- Fixed beam of a manipulator's radial slide. Datum: swing axis and the beam's underside; y points outward.
- Hub below, 165 mm wide: M8 threads at x ±10, y ±70 mm; 6 mm pins at x −14, y ±38 mm.
- Two size 15 rails, 840 mm long, centred on y = 15 at x ±27 mm, M4 screws every 60 mm.
- Screw end blocks, 89 mm wide, at y −490 to −460 and 436 to 455 mm, level with the rails. M6 threads in their undersides: x ±12 and ±39 at the rear, ±39 in front, mid-block.
- The front block passes a 7.5 kN blow through 8 mm cross pins, 49 mm up.
- An 88 mm wide slider runs inside; its wings pass 65 mm up.
- A cable tray hangs on the +x side, on M4 screws 26 mm up.
- Load: 25 kg at y = 1,250 mm, and the sliding arm itself, about 14 kg, centred near y = 540 mm at full reach.
- 150 a year.

The slider runs inside and its wings pass above, so the section is a channel open at the top: 100 mm wide, 64 mm high, with 5 mm walls and a 10 mm floor. That leaves 1 mm beside the slider and 1 mm under its wings.

Payload and arm bend it by 245 N × 1.18 m + 137 N × 0.47 m = 353 N m at the front hub bolts. With the bolt holes taken off, the section modulus there is about 10,000 mm³, so the walls' upper edges see about 35 MPa. 6063-T6 bears that easily.

Extrusion suits a constant section 945 mm long; milled from solid, three quarters of the bar would be lost. An extruded floor isn't flat enough for rails, though. Their seats and those of the end blocks are routed 1 mm deep in one set-up, so rails and screw share one level.

The remaining 9 mm of floor holds the M4 rail threads. The M8 screws are countersunk to stay below the slide.

CAD program (CadQuery, mm):

```python
"""Beam."""

import cadquery as cq

SIDES = (-1, 1)
FIT = 0.1  # gap of pieces that are set into each other
LEAD_IN = 0.5
PLAY = 0.5  # gap beside an extruded or bent wall
CLEAR = {3: 3.4, 4: 4.5, 5: 5.5, 6: 6.6, 8: 9, 10: 11, 12: 13.5, 14: 15.5, 16: 17.5}
SUNK_HEAD = 2.24

RAIL_W = 15
RAIL_PITCH = 60
OVERTRAVEL = 5  # from each end of a working stroke to its absorbers
BEAM_W, BEAM_H, BEAM_REAR, BEAM_FRONT = 100, 64, -490, 455
BEAM_FLOOR, BEAM_WALL, SEAT_Z, TRACK_X, AXIS_Z = 10, 5, 9, 27, 49
TRACK_Y = 15
SLIDE_STROKE = 640
SLIDE_RANGE = (-OVERTRAVEL, SLIDE_STROKE + OVERTRAVEL)
SLIDE_BUFFER_PROUD = 13
SLIDER_REAR = -432
SLIDER_L = 210
REAR_BLOCK_T = 30
END_BOLT_XS = (12, 39)
BLOCK_SEAT_R = 6.5
TRAY_Z = 12
TRAY_SCREW_YS = (-440, -290, -140, 10, 160)
SLIDER_FRONT = SLIDER_REAR + SLIDER_L
FRONT_BLOCK_Y = SLIDER_FRONT + SLIDE_RANGE[1] + SLIDE_BUFFER_PROUD
END_BLOCK_W = BEAM_W - 2 * BEAM_WALL - 2 * PLAY


def grid(us, vs):
    return [(u, v) for u in us for v in vs]


def pair(half, middle=0):
    return (middle - half, middle + half)


def row(middle, pitch, count):
    return [middle + pitch * (k - (count - 1) / 2) for k in range(count)]


BEAM_BOLTS, BEAM_PINS = grid(pair(10), pair(70)), grid([-14], pair(38))
TRACK_BOLTS = grid(pair(TRACK_X), row(TRACK_Y, RAIL_PITCH, 14))
REAR_BLOCK_MID, FRONT_BLOCK_MID = BEAM_REAR + REAR_BLOCK_T / 2, (FRONT_BLOCK_Y + BEAM_FRONT) / 2
# (y, x), as seen from below
REAR_BLOCK_BOLTS = grid([REAR_BLOCK_MID], [s * x for x in END_BOLT_XS for s in SIDES])
FRONT_BLOCK_BOLTS = grid([FRONT_BLOCK_MID], pair(END_BOLT_XS[1]))
CROSS_PINS = [(FRONT_BLOCK_MID, AXIS_Z)]
TRAY_SCREWS = grid(TRAY_SCREW_YS, [TRAY_Z + 14])
BEAM_START, SEAT_W = BEAM_REAR + LEAD_IN, RAIL_W + FIT
BLOCK_SEAT_W = END_BLOCK_W + PLAY
BLOCK_SEAT_YS = (BEAM_REAR + REAR_BLOCK_T + BLOCK_SEAT_R, FRONT_BLOCK_Y - BLOCK_SEAT_R)

outer, inner = BEAM_W / 2, BEAM_W / 2 - BEAM_WALL
beam = (
    cq.Workplane("XZ", origin=(0, BEAM_FRONT, 0))
    .polyline([
        (-outer, 0), (outer, 0), (outer, BEAM_H), (inner, BEAM_H),
        (inner, BEAM_FLOOR), (-inner, BEAM_FLOOR), (-inner, BEAM_H), (-outer, BEAM_H),
    ])
    .close()
    .extrude(BEAM_FRONT - BEAM_START)
    .edges("|Y and (<Z or >Z)")
    .chamfer(1)
)

rail_seats = (
    cq.Workplane("XY", origin=(0, (BEAM_START + BEAM_FRONT) / 2, SEAT_Z))
    .pushPoints([(x, 0) for x in pair(TRACK_X)])
    .rect(SEAT_W, BEAM_FRONT - BEAM_START)
    .extrude(BEAM_FLOOR - SEAT_Z)
)

# the end blocks' seats are cut level with those of the rails
block_seats = (
    cq.Workplane("XY", origin=(0, 0, SEAT_Z))
    .pushPoints([(0, y + s * BEAM_W / 2) for s, y in zip(SIDES, BLOCK_SEAT_YS)])
    .rect(BLOCK_SEAT_W, BEAM_W)
    .extrude(BEAM_FLOOR - SEAT_Z)
    .edges("|Z")
    .fillet(BLOCK_SEAT_R)
)

beam = beam.cut(rail_seats).cut(block_seats)

# holes from above
beam = (
    beam.copyWorkplane(cq.Workplane("XY", origin=(0, 0, BEAM_FLOOR)))
    .pushPoints(TRACK_BOLTS)
    .hole(4)
    .pushPoints(BEAM_BOLTS)
    .cskHole(CLEAR[8], SUNK_HEAD * 8, 90)
    .pushPoints(BEAM_PINS)
    .hole(6)
)

# end block bolts, from below
beam = (
    beam.copyWorkplane(cq.Workplane("YX"))
    .pushPoints(REAR_BLOCK_BOLTS + FRONT_BLOCK_BOLTS)
    .cskHole(CLEAR[6], SUNK_HEAD * 6, 90)
)

# tray screws in one wall, cross pins through both
beam = (
    beam.copyWorkplane(cq.Workplane("YZ", origin=(BEAM_W / 2, 0, 0)))
    .pushPoints(TRAY_SCREWS)
    .hole(4, BEAM_WALL)
    .pushPoints(CROSS_PINS)
    .hole(8)
)

result = beam
```
